A differential case is open at one end so that its gears can go in. The lid closes that end, carries one of the two case bearings and takes the thrust of a side gear: 6.9 kN lasting, 16 kN at peaks.

All positions are along the axle from the gears' centre. The case offers a 68 mm bore and a flat face at 30 mm, 146 mm across, with sixteen 8.5 mm holes on a 124 mm circle. M8 x 18 bolts pass through the lid and 5 mm of case into the ring gear, and need 8 mm of thread there. The bearing has a 45 mm bore, is 20 mm wide and has its back at 38 mm. The gear's 35.92 mm hub runs in the lid and ends at 39 mm; its 50 mm thrust washer seats at 30 mm. The gear's back is a sphere of 38.9 mm radius. A half shaft of under 30 mm passes through. Oil reaches 130 °C. We need 20,000 a year.

The bearing must run true to the case, so the lid centres on a 68.04 mm register, pressed 0.04 mm tight into the case's bore. The journal is ground true to that register.

Ductile iron suits the turning hub. The lid is sand cast, turned all over and drilled in a jig.

The bolts set the flange: 18 mm, less 8 mm of thread and 5 mm of case, leaves 5 mm. From there the lid rises in a shallow cone to the bearing's shoulder at 38 mm. The journal is 45.04 mm across, for a press fit in the bearing.

Inside, a 36 mm bore gives the gear's hub 0.08 mm of clearance and ends 1 mm beyond it. The flat at 30 mm takes the thrust washer. The register's skirt is coned inside and clears the gear's spherical back by about 0.7 mm. Beyond the hub a 30 mm bore passes the half shaft, with a tapered lead-in for its clip.

The model, in CadQuery:

```python
"""Case lid."""

import cadquery as cq

CASE_BEARING = 45, 75, 20, 20, 15.5, 15  # 32009
PRESS = 0.02
JOURNAL_R = CASE_BEARING[0] / 2 + PRESS
UPPER_CONE = 38
RING_BOLT_R = 62
RING_BOLTS = 16
THRUST_Z = 30
HUB_D = 36
HUB_END = 39
MOUTH_D = 68
AXLE_R = 15
CASE_R = 73
CASE_T = 5
RING_BOLT_CLEAR = 8.5
LEAD_R, LEAD_L = 17, 3.5  # a lead-in of 30 degrees for the half shaft's clip
LID_END = UPPER_CONE + 19.5
REGISTER_Z = 24
REGISTER_R = MOUTH_D / 2 + PRESS
LID = [(HUB_D / 2, THRUST_Z), (29, THRUST_Z), (29, 27), (31.5, REGISTER_Z), (REGISTER_R - 0.5, REGISTER_Z), (REGISTER_R, REGISTER_Z + 0.5),
       (REGISTER_R, THRUST_Z), (CASE_R, THRUST_Z), (CASE_R, THRUST_Z + CASE_T), (52, THRUST_Z + CASE_T), (28, UPPER_CONE - 1),
       (28, UPPER_CONE), (JOURNAL_R, UPPER_CONE), (JOURNAL_R, LID_END - 1), (JOURNAL_R - 1, LID_END), (LEAD_R, LID_END),
       (AXLE_R, LID_END - LEAD_L), (AXLE_R, HUB_END + 1), (HUB_D / 2, HUB_END + 1)]


case_holes = (
    cq.Workplane("XY")
    .polarArray(RING_BOLT_R, 0, 360, RING_BOLTS)
    .circle(RING_BOLT_CLEAR / 2)
    .extrude(100)
)

lid = (
    cq.Workplane("XZ")
    .polyline(LID)
    .close()
    .revolve(360, (0, 0, 0), (0, 1, 0))
    .cut(case_holes)
)

result = lid
```
